Customers bolt their tools to this part, the outermost piece of a 150 kg robot. Its outer face must follow ISO 9409-1-160-6-M10: six M10 threads on a 160 mm circle, a 100 mm recess and a 10 mm dowel. Behind it, 22 mm from that face, is the reducer's output: 144 mm across, with a centring recess of 90 mm, 5 deep, and twelve M10 threads on a 120 mm circle. The drive turns it with up to 1,800 N m, and the load hangs with its centre 230 mm beyond the face. Round the output the reducer's case stands still; its screw heads, on a 173 mm circle, end 2 mm behind this part. A feeler 13 mm behind the face finds the zero position on the rim, at a radius of 100 mm, opposite the dowel. Production is 300 a year.

The two screw circles settle the layout. The reducer's twelve screws lie inside the tool's six, so their heads must vanish: 10.5 mm counterbores sink them below the face, and a tool sits flat over them. Between the 100 mm recess and the counterbores 1.5 mm of metal remains.

Torque passes by friction. At 60 mm radius and a friction of 0.15, 1,800 N m asks 17 kN of each M10, which a high-grade screw gives.

The disc is 200 mm across and 22 thick. The tool's threads are blind and 16 mm deep; their core holes reach 19 mm, and the drill's point stays within the last 3. Out of a through thread, an overlong screw would strike the case's screw heads as the flange turns, only 2 mm behind the disc. Here it stops in the metal, but it leaves the tool loose: a tool's screw may enter 16 mm at most. The customers' manual must give that limit. Tools will be changed often, so I choose 42CrMo4; aluminium threads would wear.

It is turned from bar. A 4 mm spigot centres it in the reducer, and the recess is 8 mm deep, with a 60 mm bore behind it. Then it is drilled and tapped, and gets a 4 mm notch in the rim for the feeler.

CAD program (build123d, mm):

```python
"""Tool flange."""

import math
from collections import namedtuple
from build123d import *

HAND_LENGTH = 210
LEAD_IN = 0.5
SLIP = 0.04  # play of a pilot in its seat, off the shaft
PITCH = {3: 0.5, 4: 0.7, 5: 0.8, 6: 1, 8: 1.25, 10: 1.5, 12: 1.75, 16: 2, 18: 1.5, 20: 2.5, 24: 3}
O, X, Y, Z = Vector(0, 0, 0), Vector(1, 0, 0), Vector(0, 1, 0), Vector(0, 0, 1)
Holes = namedtuple("Holes", "at way d depth kind", defaults=["drill"])
Turning = namedtuple("Turning", "start outside inside grooves mouth", defaults=[(), (), LEAD_IN])


def facing(at, way):
    """The plane through a point that looks along a direction."""
    across = X if abs(way.X) < 0.9 else Y
    return Plane(origin=at, x_dir=across - way * across.dot(way), z_dir=way)


def polar(radius, angle, z=0):
    return Vector(radius * math.cos(math.radians(angle)), radius * math.sin(math.radians(angle)), z)


def bolt_circle(at, way, diameter, count=None, angles=None):
    """Points on a circle; evenly spaced ones start half a step from the x axis."""
    angles = angles or [(k + 0.5) * 360 / count for k in range(count)]
    return [facing(at, way).from_local_coords(polar(diameter / 2, a)) for a in angles]


def outline(corners):
    """A flat face through corners (u, v) or (u, v, radius)."""
    turn = sum(a[0] * b[1] - a[1] * b[0] for a, b in zip(corners, [*corners[1:], corners[0]]))
    face = Face(Wire.make_polygon([c[:2] for c in corners[::1 if turn > 0 else -1]]))
    for u, v, radius in (c for c in corners if len(c) == 3):
        face = face.fillet_2d(radius, [face.vertices().sort_by_distance((u, v, 0))[0]])
    return face


def revolved(corners, way=Z, at=O, mode=Mode.ADD):
    """Revolves a half section, (radius, height along way), in the part being built."""
    end = facing(at, way)
    revolve(Plane(origin=at, x_dir=end.x_dir, z_dir=-end.y_dir) * outline(corners), Axis(at, way), mode=mode)


def cut_holes(table):
    for holes in table.values():
        r, depth = holes.d / 2, holes.depth
        wall = [(r, 0), (r, -depth)]
        if holes.kind == "tap":
            pitch = PITCH[holes.d]
            wall += [(r - pitch / 2, -depth), (r - pitch / 2, -depth - 2 * pitch)]
        if holes.kind == "seat":
            wall = [(r + LEAD_IN, 0), (r, -LEAD_IN), (r, -depth)]
        tip = wall[-1][1] - 0.6 * r * holes.kind.endswith("blind")
        tool = Solid.revolve(Plane.XZ * outline([(0, 0), *wall, (0, tip)]), 360, Axis.Z)
        with Locations(*[facing(at, holes.way) for at in holes.at]):
            add(tool, mode=Mode.SUBTRACT)


def contour(start, steps, side, lead=LEAD_IN):
    """Corners (r, z) of a stepped outside (side 1) or bore (side -1), with a lead-in on each sharp edge."""
    corners = []
    for k, (d, end) in enumerate(steps):
        rises = [side * (d - steps[j][0]) / 2 if 0 <= j < len(steps) else d for j in (k - 1, k + 1)]
        r, low = d / 2, d / 2 - side * lead
        corners += [(low, start), (r, start + lead)] if rises[0] > lead > 0 else [(r, start + (abs(rises[0]) < 0.1 < d))]
        corners += [(r, end - lead), (low, end)] if rises[1] > lead > 0 else [(r, end)]
        start = end
    return corners


def turned(piece, way=Z):
    bore = piece.inside or [(0, piece.outside[-1][1])]
    revolved(contour(piece.start, piece.outside, 1) + contour(piece.start, bore, -1, piece.mouth)[::-1], way)
    for top, floor, z0, z1 in piece.grooves:
        revolved([(top / 2, z0), (floor / 2, z0), (floor / 2, z1), (top / 2, z1)], way, mode=Mode.SUBTRACT)


Reducer = namedtuple("Reducer", "d flange proud pilot body depth circle screw count output out_circle out_screw boss")
SMALL = Reducer(190, 14, 10, 156, 146, 56, 173, 8, 16, 144, 120, 10, 0)
OUT_SCREWS = 12
OUT_RECESS = 90
NOTCH = 4
BRIDGE_FOOT = (28, 6)
BRIDGE_REACH = 62


def notch(at, way):
    return Holes([at + way], way, NOTCH, NOTCH + 1, "blind")


FLANGE_THICK = 22
SWING_NOSE = HAND_LENGTH - FLANGE_THICK - SMALL.flange - SMALL.proud
GAUGE6_SEAT = facing(Vector(SWING_NOSE - BRIDGE_FOOT[0] - 1, -99, 0), -Y)
KEY, KEY_DEPTH, KEY_GRIP = 5, 3, 0.02  # for keyways; this part has none
SPLINE_MODULE = 0.6
SPLINE_TEETH = {24: 38, 30: 48, 45: 73}
SPLINE_ROOT = {d: d - 4.5 * SPLINE_MODULE for d in SPLINE_TEETH}
TOOL_CIRCLE, TOOL_RECESS = 160, 100
TOOL_FLANGE = Turning(-FLANGE_THICK - 4, [(OUT_RECESS - SLIP, -FLANGE_THICK), (200, 0)], [(60, -8), (TOOL_RECESS, 0)])


def sunk_screws(z, thick, circle, screw, count=None, angles=None):
    """Counterbored holes in a flange whose outer face lies at z."""
    at = bolt_circle(Z * z, Z, circle, count, angles)
    return {"screws": Holes(at, Z, screw * 1.1, thick), "counterbores": Holes(at, Z, {5: 10, 10: 17}[screw], screw + 0.5, "spot")}


TOOL_PIN = polar(TOOL_CIRCLE / 2, 0)
TOOL_HOLES = {**sunk_screws(0, FLANGE_THICK, SMALL.out_circle, 10, OUT_SCREWS),
              "tool screws": Holes(bolt_circle(O, Z, TOOL_CIRCLE, 6), Z, 10, 16, "tap"),  # blind, so that no screw reaches the reducer's case
              "dowel": Holes([TOOL_PIN], Z, 10, 10, "ream"), "gauge notch": notch(Vector(-100, 0, GAUGE6_SEAT.origin.X + BRIDGE_REACH - HAND_LENGTH), -X)}


def spline_outline(d, play=0):
    """A splined shaft's section with a gap on +x, or with play its hub's; the flanks are straight"""
    root, tip = SPLINE_ROOT[d] / 2 + play, d / 2 + 0.05
    flank = [Vector(root, 0.25 * SPLINE_MODULE), Vector(tip, 1.44 * SPLINE_MODULE - play / 2)]
    gap = [Vector(p.X, -p.Y) for p in flank[::-1]] + flank
    return outline([tuple(p.rotate(Axis.Z, k * 360 / SPLINE_TEETH[d]))[:2] for k in range(SPLINE_TEETH[d]) for p in gap])


def keyseat_plane(seat):
    return Plane(origin=(seat.d / 2 - KEY_DEPTH, 0, seat.z), x_dir=Z, z_dir=X)


turning = TOOL_FLANGE
holes = TOOL_HOLES
keys = ()
splines = ()

with BuildPart() as piece:
    turned(turning)
    cut_holes(holes or {})
    for seat in keys:
        with BuildSketch(keyseat_plane(seat)):
            SlotOverall(seat.length, KEY - KEY_GRIP)
        extrude(amount=KEY, mode=Mode.SUBTRACT)
    for d, start, end in splines:
        with BuildSketch(Plane.XY.offset(start)):
            Circle(d / 2 + 1)
            add(spline_outline(d), mode=Mode.SUBTRACT)
        extrude(amount=end - start, mode=Mode.SUBTRACT)

result = piece.part
```
